Two equal spur gears couple the roll shafts of a beading machine 1:1, in opposite directions. One shaft rocks, so the centres do not stay put: they range from 126.3 mm to 129.3 mm, measured at the worst end of the face. The shafts are parallel only at 128 mm: they stand 1.1° out of parallel with the rolls open, and 0.9° the other way with them closed. The gears must stay in mesh throughout, and must not bind at the closest.

Each gear sits on a 60 mm shaft seat with two opposite keys, 18 mm wide, which stand 4 mm out of the shaft. It is clamped between a shoulder and a washer or spacer. It may be up to 60 mm wide and 145 mm across.

A gear passes on 600 N m at 16 rpm, in either direction, with stiff open-gear grease. The machine makes 500,000 closings in its life. We build 60 machines, so 120 gears, a year.

The changing centres decide the tooth size. They move by 3 mm, and module 3 teeth, which engage 6 mm deep, would lose half of that. Module 6 with 21 teeth gives a pitch diameter of 126 mm and teeth 13.5 mm deep.

A profile shift of 0.1 moves the tooth tips out by 0.6 mm, for the widest centres, but also thickens each tooth by 0.44 mm. Each tooth is therefore thinned by 0.4 mm, which leaves about 0.15 mm of backlash at 126.3 mm, even without the crowning below, so the pair does not bind. At the widest centres the contact ratio is estimated at about 1.2, which is low but continuous.

The tooth force is 600 N m / 63 mm = 9.5 kN. Spread evenly over a 50 mm face, it bends one tooth at roughly 90 MPa. The flanks are the harder case, so the gear is 16MnCr5, hobbed and case-hardened, with its bore ground afterwards.

Straight teeth do not bear this load well enough. With the rolls closed, the tilt of 0.9° opens a gap of about 0.3 mm along the flank, far more than the teeth give. One end then carries about seven times the mean load, and the flank pressure there rises from some 720 MPa to about 1,900 MPa, where case-hardened 16MnCr5 lasts at about 1,500 MPa. Every flank is therefore crowned, and falls back by 0.1 mm at each end. That brings the peak down to about three and a half times the mean load, with 1,350 MPa on the flank and about 315 MPa in bending.

Two keyways, 4.4 mm deep, are broached opposite each other. About 21 mm of steel remains between them and the tooth roots. The tooth ends are chamfered by 2 mm.

The part in CadQuery (millimetres):

```python
"""Shaft gear."""

import math
import cadquery as cq

GEAR_SEAT = 60
GEAR_KEY = (18, 11, 45)  # DIN 6885 AB: width, height, length
KEY_DEPTHS = {12: (5, 3.3), 18: (7, 4.4)}  # by width: in the shaft, in the hub
KEYWAY_R = 0.5
MODULE, GEAR_W, TOOTH_CHAMFER = 6, 50, 2
GEAR_TEETH = 21
GEAR_SHIFT, GEAR_BACKLASH = 0.1, 0.4  # the shaft gears mesh from 126.3 apart, with the rolls open, to 129
GEAR_CROWN = 0.1  # each flank falls back so much at both ends, as the shafts tilt


def turned(points):
    """A round piece, from half its section through (diameter, z)."""
    return cq.Workplane("XZ").polyline([(d / 2, z) for d, z in points]).close().revolve(360, (0, 0, 0), (0, 1, 0))


def gear_outline(teeth, shift, backlash):
    """Hobbed 20 degree involute teeth with their root fillets; one tooth stands on +x."""
    angle, pitch_r, corner = math.radians(20), MODULE * teeth / 2, 0.25 * MODULE
    base_r, tip_r, sunk = pitch_r * math.cos(angle), pitch_r + (1 + shift) * MODULE, (1.25 - shift) * MODULE - corner
    half_gap = math.pi * MODULE / 4 + backlash / 2 - shift * MODULE * math.tan(angle)
    hob_flat = half_gap - sunk * math.tan(angle) - corner / math.cos(angle)
    flank = []  # radius, angle from the middle of the gap
    for normal in map(math.radians, (90, 65, 45, 32, 25)):
        across, out = sunk / math.tan(normal) + corner * math.cos(normal), pitch_r - sunk - corner * math.sin(normal)
        flank.append((math.hypot(across, out), math.atan2(across, out) - (sunk / math.tan(normal) - hob_flat) / pitch_r))
    first = max(base_r, flank[-1][0]) + 0.15 * MODULE
    for r in (first + (tip_r - first) * k / 5 for k in range(6)):
        roll = math.acos(base_r / r)
        flank.append((r, half_gap / pitch_r + math.tan(roll) - roll - math.tan(angle) + angle))
    step = 2 * math.pi / teeth

    def polar(r, a):
        return r * math.cos(a), r * math.sin(a)

    sketch = cq.Workplane("XY").moveTo(*polar(tip_r, step / 2 - flank[-1][1]))
    for gap in (step * (k + 0.5) for k in range(teeth)):
        falling, rising = ([polar(r, gap + side * a) for r, a in flank] for side in (-1, 1))
        sketch = (
            sketch.spline(falling[-2::-1], includeCurrent=True)
            .threePointArc(polar(flank[0][0], gap), rising[0])
            .spline(rising[1:], includeCurrent=True)
            .threePointArc(polar(tip_r, gap + step / 2), polar(tip_r, gap + step - flank[-1][1]))
        )
    return sketch.close()


# A toothed disc whose teeth are crowned, and chamfered at both ends
end_backlash = GEAR_BACKLASH + 2 * GEAR_CROWN / math.cos(math.radians(20))
sections = [
    gear_outline(GEAR_TEETH, GEAR_SHIFT, backlash).val().translate(cq.Vector(0, 0, z))
    for z, backlash in ((0, end_backlash), (GEAR_W / 2, GEAR_BACKLASH), (GEAR_W, end_backlash))
]
gear = cq.Workplane("XY").newObject([cq.Solid.makeLoft(sections)])
tip, reach = MODULE * (GEAR_TEETH + 2 + 2 * GEAR_SHIFT), TOOTH_CHAMFER + 1
for z, way in ((0, 1), (GEAR_W, -1)):
    gear = gear.cut(turned([(tip - 2 * TOOTH_CHAMFER, z), (tip + 2, z), (tip + 2, z + way * reach)]))

# The bore, chamfered at both ends, with two opposite keyways
bore = turned([
    (0, 0), (GEAR_SEAT + 2, 0), (GEAR_SEAT, 1),
    (GEAR_SEAT, GEAR_W - 1), (GEAR_SEAT + 2, GEAR_W), (0, GEAR_W),
])
keyways = (
    cq.Workplane("XY")
    .rect(GEAR_SEAT + 2 * KEY_DEPTHS[GEAR_KEY[0]][1], GEAR_KEY[0])
    .extrude(GEAR_W)
    .edges("|Z")
    .fillet(KEYWAY_R)
)

result = gear.cut(bore).cut(keyways)
```
